This part ties together the front of a dispensing robot's base. Datum: the base's middle (x) and underside (z), and the plane where the side profiles and table bed end.

- Side profiles: M5 threads at x ±216.5, z 28 and 78; 4 mm dowels, 5 proud, at x ±208, z 28.
- Bed: M5 threads at x ±45, z 56 and 92.5; dowels at x ±54, z 56. It brings 100 N down and 125 N fore and aft.
- A floor below z 3 is held by M4 screws at x ±30 and ±204, 5 ahead of the plane.
- End caps at x ±225 are held by M4 screws at z 16 and 92, also 5 ahead.
- A roof lies at z 105; ribs start 13 ahead.
- Plugs and leads pass at x 66 to 170 on both sides, up to z 64.
- A key must reach a belt screw at x 6.5, z 77.
- Dry workshop; 500 a year.

Sides and bed end in one plane, so this part is a flat plate: 6061-T6, laser-cut, then drilled, tapped and reamed, with the one dowel slot milled. The thickness is 10 mm. That puts the edge threads for floor and caps at mid-thickness, with 3 mm of metal on each side of an M4.

It fills the room between caps, floor and roof, 450 x 102 mm. Two bays, from x 62 to 196 and up to z 70, are open below, so wired plugs pass without threading leads through a hole. A 35 mm band remains above them, and the middle leg takes the bed's lower screws and its dowels.

The M5 heads sink 5.5 mm, with 4.5 mm left beneath. Three dowel holes are round, at 4.02 mm. The fourth, at one side of the bed, is a slot 1 mm longer, so the bed's two dowels cannot fight each other. An 8 mm hole admits the key.

CAD program (FreeCAD, mm):

```python
"""Front plate, lying on its rear face: X from the base's middle, Y up from its underside, Z ahead from the plane where sides and bed end."""

import math
import FreeCAD as App
import Part
from FreeCAD import Vector

RIGHT, BACK, UP = Vector(1, 0, 0), Vector(0, 1, 0), Vector(0, 0, 1)
LEFT = Vector(-1, 0, 0)
DOWN = Vector(0, 0, -1)
BOTH = (-1, 1)
PITCH = {4: 0.7}
CLEARANCE = {5: 5.5}
COUNTERBORE = {5: 9.5}
DRILL_POINT = 118


def drilled(d, at, way, depth):
    return [Part.makeCylinder(d / 2, depth, Vector(*p), way) for p in at]


def bored(m, at, way, depth, under_head):
    holes = drilled(CLEARANCE[m], at, way, depth)
    bores = drilled(COUNTERBORE[m], at, way, depth - under_head)
    return [hole.fuse(bore) for hole, bore in zip(holes, bores)]


def tapped(m, at, way, length):
    pitch = PITCH[m]
    d = round(m - pitch, 1)
    depth = length + 3 * pitch
    holes = []
    for p in at:
        mouth = Vector(*p)
        hole = Part.makeCylinder(d / 2, depth, mouth, way)
        thread = Part.makeCylinder(m / 2, length, mouth, way)
        point = Part.makeCone(d / 2, 0, point_of(d), mouth + way * depth, way)
        holes.append(hole.multiFuse([thread, point]))
    return holes


def point_of(d):
    """Length of a twist drill's point."""
    return d / 2 / math.tan(math.radians(DRILL_POINT / 2))


def symmetric(half):
    """The whole outline from its right half."""
    return half + [(-x, y) for x, y in half[::-1]]


base_half, base_z, base_height = 230, 30, 108
tensioner_t, jack_y, key_hole = 8, 6.5, 8
small_slip = 4.02
dowel_float = 1
y_motor_z = 111


def dowel_slot(d, at, toward, way, depth):
    at = Vector(*at)
    along = (Vector(*toward) - at).normalize()
    side = way.cross(along) * (d / 2)
    a = at - along * (dowel_float / 2)
    b = at + along * (dowel_float / 2)
    mouth = Part.Wire([
        Part.LineSegment(a + side, b + side).toShape(),
        Part.Arc(b + side, b + along * (d / 2), b - side).toShape(),
        Part.LineSegment(b - side, a - side).toShape(),
        Part.Arc(a - side, a - along * (d / 2), a + side).toShape(),
    ])
    return Part.Face(mouth).extrude(way * depth)


side_width = 27
side_webs = (28, 78)
bottom_t = 3
side_dowel = (22, side_webs[0])  # in each end, from the outer face
cap_t, nose_wall = 5, 3
nose_half = base_half - cap_t
plate_t = 10
cap_screw_zs = (16, 92)
bed_bolts = [(45, 11.5), (45, -25)]  # x, and height from y_motor_z
frame_bolts = [(s * (base_half - side_width / 2), z) for s in BOTH for z in side_webs] + [(s * y, y_motor_z - base_z + z) for s in BOTH for y, z in bed_bolts]
front_screw_xs = (-204, -30, 30, 204)
bed_dowel = (54, bed_bolts[1][1])


def frame_dowel_holes(face, way):
    """The plate takes the sides and the bed on dowels, which set the bed's height and keep it parallel to the sides."""
    first, second = [(s * bed_dowel[0], y_motor_z - base_z + bed_dowel[1], face) for s in BOTH]
    sides = [(s * (base_half - side_dowel[0]), side_dowel[1], face) for s in BOTH]
    return drilled(small_slip, [first, *sides], way, plate_t) + [dowel_slot(small_slip, second, first, way, plate_t)]


def front_plate_blank():  # its two bays are open below, and leave the switches' plugs free
    bay_top, bay_radius = 70, 8
    points = symmetric([(62, bottom_t), (62, bay_top), (196, bay_top), (196, bottom_t), (nose_half, bottom_t), (nose_half, base_height - nose_wall)])
    outline = Part.makePolygon([Vector(x, y, 0) for x, y in points + points[:1]])
    blank = Part.Face(outline).extrude(UP * plate_t)
    corners = [e for e in blank.Edges if abs(e.CenterOfMass.y - bay_top) < 1e-4 and abs(e.CenterOfMass.z - plate_t / 2) < 1e-4]
    return blank.makeFillet(bay_radius, corners)


front_plate_holes = [
    *bored(5, [(x, z, plate_t) for x, z in frame_bolts], DOWN, plate_t, 4.5),
    *frame_dowel_holes(plate_t, DOWN),
    *drilled(key_hole, [(jack_y, y_motor_z - base_z - tensioner_t / 2, plate_t)], DOWN, plate_t),  # to the belt screw, with the roof off
    *tapped(4, [(-nose_half, z, plate_t / 2) for z in cap_screw_zs], RIGHT, 9),
    *tapped(4, [(nose_half, z, plate_t / 2) for z in cap_screw_zs], LEFT, 9),
    *tapped(4, [(x, bottom_t, plate_t / 2) for x in front_screw_xs], BACK, 9),
]

plate = front_plate_blank()
for hole in front_plate_holes:
    plate = plate.cut(hole)

result = plate.removeSplitter()
Part.show(result)
```
